We need the underside of a robot's upper shell: the flat closure between the shell's wall and the waist below. It also carries the shell, about 30 kg with fittings. Two identical pieces make the ring, 300 a year.

Coordinates from the robot's middle, front negative x, right positive y. The wall's inner face is 1296 × 916, with facets and rounded corners. The waist is an octagon 1032 × 776, corners cut 108. The shell rests on M8 spacers at (±360, ±368) and (±474, ±170).

Safety scanners, 96 mm square and turned 45°, pass through at (−522, −392) and (522, 392). Each hangs on a 128 mm wide arm from the robot's middle and is tilted a little to level it.

Three units stand on top, on M5 screws with 4 mm feet: fuse box at (610, ±62), reserve battery at (550, ±62), distribution block at (148, 420) and (312, 420). None weighs over 0.5 kg. Dry, indoors.

The scanners break the ring at two opposite corners, so it falls into two halves that are alike when one is turned half round. One covers front and right, the other tail and left.

Each is laser-cut from DC01, 3 mm thick so that M5 threads can be tapped straight into it and no screw needs a nut below. Both halves have all six holes. The distribution block uses two on the right side, and the tail's units use the other four.

The inner edge reaches 4 mm inside the waist's outline, so no gap shows from outside. Four rounded tabs, 32 mm wide, reach in over the spacers. Their 10.5 mm holes let a welded shell find its M8 screws.

Round scanner and arm the cut-outs leave at least 8 mm, enough to tilt the scanner without touching.

The model, in CadQuery:

```python
"""Soffit. Runs from one scanner round the front right corner to the other."""

import math
import cadquery as cq

LENGTH, WIDTH = 1300, 920
NOSE, SWEEP = 424, 18  # flat middle of each end, and the angle of the facets beside it
CORNER_R, CREASE_R = 90, 30
SKIN = 2
SOFFIT_T = 3
CORNER_X = LENGTH / 2 - (WIDTH - NOSE) / 2 * math.tan(math.radians(SWEEP))
CORNER_HALF = (90 - SWEEP) / 2
WAIST_L = 1032
WAIST_W = 776
WAIST_CUT = 108
SIDE_DOOR_AT = (-230, 275)
SCANNER_AT = (-522, -392)
SCANNER_W = 96
ARM_W = 128
ARM_L = 265
SCANNER_ROOM = 8
RAIL_Y = 210
BODY_TAB = 32
BODY_HOLE = 10.5
PILLARS = [(sx * x, sy * y) for x, y in ((360, 368), (474, 170)) for sx in (-1, 1) for sy in (-1, 1)]
UNITS = {
    "fuse": dict(feet=124),
    "reserve": dict(feet=124),
    "busbar": dict(feet=164),
}
FUSE_X, RESERVE_X = -610, -550  # on the soffit, in the tail
BUSBAR_AT = (-SIDE_DOOR_AT[0], 420)

TAIL_SCREWS = [(x, side * UNITS[kind]["feet"] / 2) for kind, x in (("fuse", FUSE_X), ("reserve", RESERVE_X)) for side in (-1, 1)]
BUSBAR_SCREWS = [(BUSBAR_AT[0] + side * UNITS["busbar"]["feet"] / 2, BUSBAR_AT[1]) for side in (-1, 1)]


def plan(off=0):
    """The body's outline, grown by off."""
    x, y = LENGTH / 2 + off, WIDTH / 2 + off
    crease = NOSE / 2 + off * math.tan(math.radians(SWEEP / 2))
    corner = CORNER_X + off * math.tan(math.radians(CORNER_HALF))
    return (
        cq.Workplane("XY")
        .polyline([(x, -crease), (x, crease), (corner, y), (-corner, y), (-x, crease), (-x, -crease), (-corner, -y), (corner, -y)])
        .close()
        .extrude(SOFFIT_T)
        .edges("|Z").edges(">Y or <Y").fillet(CORNER_R + off)
        .edges("|Z").edges(">X or <X").fillet(CREASE_R + off)
    )


def waist(off=0):
    """The waist's octagon, grown by off."""
    x, y, cut = WAIST_L / 2 + off, WAIST_W / 2 + off, WAIST_CUT + off * (2 - math.sqrt(2))
    return (
        cq.Workplane("XY")
        .polyline([(x, cut - y), (x, y - cut), (x - cut, y), (cut - x, y), (-x, y - cut), (-x, cut - y), (cut - x, -y), (x - cut, -y)])
        .close()
        .extrude(SOFFIT_T)
        .edges("|Z").fillet(max(2 * SKIN + off, SKIN))
    )


def waist_ring():
    """The sheet between the outer wall and the waist, with a tab over each pillar."""
    ring = plan(-SKIN).cut(waist(-2 * SKIN))
    for x, y in PILLARS:
        if abs(y) > RAIL_Y:
            middle, angle = (x, y + math.copysign(BODY_TAB, y)), 90
        else:
            middle, angle = (x + math.copysign(BODY_TAB, x), y), 0
        ring = ring.union(cq.Workplane("XY").pushPoints([middle]).slot2D(3 * BODY_TAB, BODY_TAB, angle).extrude(SOFFIT_T))
    return ring.cut(cq.Workplane("XY").pushPoints(PILLARS).circle(BODY_HOLE / 2).extrude(SOFFIT_T))


scanner = (
    cq.Workplane("XY")
    .rect(ARM_L, SCANNER_W + 2 * SCANNER_ROOM)
    .extrude(SOFFIT_T)
    .union(
        cq.Workplane("XY")
        .center(SCANNER_ROOM - SCANNER_W, 0)
        .rect(SCANNER_W, ARM_W + 2 * SCANNER_ROOM)
        .extrude(SOFFIT_T)
    )
    .rotate((0, 0, 0), (0, 0, 1), 225)
    .translate((*SCANNER_AT, 0))
)

ring = waist_ring().cut(scanner).cut(scanner.rotate((0, 0, 0), (0, 0, 1), 180))

# used in the tail and on the right side only
screws = cq.Workplane("XY").pushPoints(TAIL_SCREWS + BUSBAR_SCREWS).circle(5 / 2).extrude(SOFFIT_T)
soffit = ring.solids(">Y").cut(screws)

result = soffit
```
